This is one half of a folding hinge between two solar panels: the half in which the hinge pin stays fixed. Forty a year. Use the pin's axis as datum.

The panel's edge rail is a 25 mm square tube with a 22 mm square inside. Its middle lies 15.5 mm above the axis, and its end is 30 mm away from it. The pin is 13.9 mm in diameter. On three hinges in four it is one piece with a rope sheave of 20 mm radius, which works the fold: if the fold sticks, 5.5 kN in the rope puts 110 N m through the pin into this half. The opposite half shares the 25 mm width and needs 1.8 mm between the two for a bush flange. When the hinge is open, its flat nose stands 12 mm from the axis on this part's side, from 3 to 28 mm above it.

The hinge turns 180°. Open, it must stop against that nose, with up to 55 N m shared by two such hinges. It works in dust at −105 °C.

Offsetting the pin by 15.5 mm lets two 25 mm panels lie flat on each other after 180°. The knuckle takes half the width less the gap, 11.6 mm, and has a 15 mm radius, which leaves 8 mm of metal round the 14 mm hole. A 5 mm cross hole through its middle takes a spring pin that keeps the hinge pin from turning. The sheave's 110 N m put 110 / 0.0139 = 7.9 kN on each end of it, so it must be a heavy coiled pin, ISO 8748, which bears 10 kN in each shear plane. On 6.5 mm of the hole's wall that is 240 MPa, under half the yield of 7075-T6.

The stop is an M5 thread in the step 17 mm from the axis. A screw head 5 mm high just reaches the opposite nose. At 20 mm above the axis it carries 27.5 / 0.020 = 1.4 kN. The leaf is 7075-T6.

A 21.7 mm square plug, 45 mm long, is bonded into the rail with 0.15 mm of glue a side. A 14 mm bore lightens it. Forty a year suit milling from solid, in four set-ups on a three-axis mill: from the side for the outline and the pin's hole, from the plug's end, from the nose's end for the stop's thread, and from the top for the cross hole.

CAD program (FreeCAD, mm):

```python
"""Pin leaf."""

import math
import FreeCAD as App
import Part
from FreeCAD import Vector

UP = Vector(0, 0, 1)
OUT = Vector(1, 0, 0)
IN = Vector(-1, 0, 0)
RIGHT = Vector(0, -1, 0)
LEAD = 0.5  # lead-in chamfer of bores, spigots and shaft ends
TUBE_BOND = 0.3
SMALL_PIN = 5
PITCH = {3: 0.5, 4: 0.7, 5: 0.8, 6: 1.0, 8: 1.25, 10: 1.5, 12: 1.75, 16: 2.0}
OVERRUN = 1  # cutters start and end clear of the surface


def plain(at, way, d, depth, through=True):
    length = depth + OVERRUN + (OVERRUN if through else 0)
    return Part.makeCylinder(d / 2, length, at - way * OVERRUN, way)


def reamed(at, way, d, depth, through=True):
    sink = Part.makeCone(d / 2 + LEAD, d / 2, LEAD, at, way)
    return plain(at, way, d, depth, through).fuse(sink)


def tapped(at, way, screw, length, through=False):
    pitch = PITCH[screw]
    core = round((screw - pitch) * 10 + 0.01) / 10
    depth = length + (0 if through else 3 * pitch)
    return plain(at, way, core, depth, through).fuse(plain(at, way, screw, length, through))


RAIL = 25
RAIL_WALL = 1.5
FOLD_GAP = 4
LEAF_BLOCK = 26
FOLD_OFFSET, KNUCKLE_R, LEAF_STEP, LEAF_NOSE, LEAF_GAP, LEAF_FILLET = 15.5, 15, 17, 12, 1.8, 3.5
NOSE_R = 2
PLUG, PLUG_LENGTH, PLUG_R = RAIL - 2 * RAIL_WALL - TUBE_BOND, 45, 2
FOLD_PIN = 14
STOP_AT = Vector(LEAF_STEP, 6.5, 20)
KNUCKLE_W = (RAIL - LEAF_GAP) / 2
FOLD_SHOULDER = FOLD_GAP + LEAF_BLOCK
BUSH_LEAF_HOLES = [plain(Vector(FOLD_SHOULDER + PLUG_LENGTH, 0, FOLD_OFFSET), IN, 14, 36, False)]
PIN_LEAF_HOLES = [
    *BUSH_LEAF_HOLES,
    plain(Vector(0, -(RAIL - KNUCKLE_W) / 2, -KNUCKLE_R), UP, SMALL_PIN, KNUCKLE_R + FOLD_OFFSET + RAIL / 2),
    tapped(STOP_AT, OUT, 5, 10),
]


def drill(piece, holes):
    """Cuts a list of holes into the piece."""
    for hole in holes:
        piece = piece.cut(hole)
    return piece


def round_edge(start, end, centre, r):
    """The short arc from start to end around centre."""
    middle = centre + ((start - centre) + (end - centre)).normalize() * r
    return Part.Arc(start, middle, end).toShape()


def fold_leaf_outline(length=FOLD_SHOULDER):
    bottom, top = FOLD_OFFSET - RAIL / 2, FOLD_OFFSET + RAIL / 2
    reach = KNUCKLE_R + LEAF_FILLET

    # fillet between the knuckle and the underside of the leaf
    z = bottom - LEAF_FILLET
    under = Vector(math.sqrt(reach**2 - z**2), 0, z)
    under_leaf = Vector(under.x, 0, bottom)
    under_knuckle = under * (KNUCKLE_R / reach)

    # fillet between the knuckle and the nose
    x = -LEAF_NOSE - LEAF_FILLET
    front = Vector(x, 0, math.sqrt(reach**2 - x**2))
    front_leaf = Vector(-LEAF_NOSE, 0, front.z)
    front_knuckle = front * (KNUCKLE_R / reach)

    nose_top = Vector(-LEAF_NOSE + NOSE_R, 0, top)
    nose_front = Vector(-LEAF_NOSE, 0, top - NOSE_R)
    nose_centre = Vector(-LEAF_NOSE + NOSE_R, 0, top - NOSE_R)
    low, high = Vector(length, 0, bottom), Vector(length, 0, top)

    return Part.Face(Part.Wire([
        Part.LineSegment(under_leaf, low).toShape(),
        Part.LineSegment(low, high).toShape(),
        Part.LineSegment(high, nose_top).toShape(),
        round_edge(nose_top, nose_front, nose_centre, NOSE_R),
        Part.LineSegment(nose_front, front_leaf).toShape(),
        round_edge(front_leaf, front_knuckle, front, LEAF_FILLET),
        Part.Arc(front_knuckle, Vector(0, 0, -KNUCKLE_R), under_knuckle).toShape(),
        round_edge(under_knuckle, under_leaf, under, LEAF_FILLET),
    ]))


def rail_plug(x, z):
    plug = Part.makeBox(PLUG_LENGTH, PLUG, PLUG, Vector(x, -PLUG / 2, z - PLUG / 2))
    long_edges = [e for e in plug.Edges if abs(e.CenterOfMass.x - x - PLUG_LENGTH / 2) < 0.001]
    plug = plug.makeFillet(PLUG_R, long_edges)
    end_edges = [e for e in plug.Edges if abs(e.CenterOfMass.x - x - PLUG_LENGTH) < 0.001]
    return plug.makeChamfer(LEAD, end_edges)


def knuckle_bore(d):
    return reamed(Vector(0, -LEAF_GAP / 2, 0), RIGHT, d, KNUCKLE_W)


bore = FOLD_PIN
holes = PIN_LEAF_HOLES

leaf = fold_leaf_outline().extrude(Vector(0, RAIL, 0))
leaf.translate(Vector(0, -RAIL / 2, 0))
room = Part.makeBox(4 * RAIL, RAIL, 4 * RAIL, Vector(LEAF_STEP - 4 * RAIL, -LEAF_GAP / 2, -2 * RAIL))
leaf = leaf.cut(room)  # room for the other leaf
leaf = leaf.fuse(rail_plug(FOLD_SHOULDER, FOLD_OFFSET)).removeSplitter()
leaf = drill(leaf, [knuckle_bore(bore), *holes])

result = leaf
Part.show(result)
```
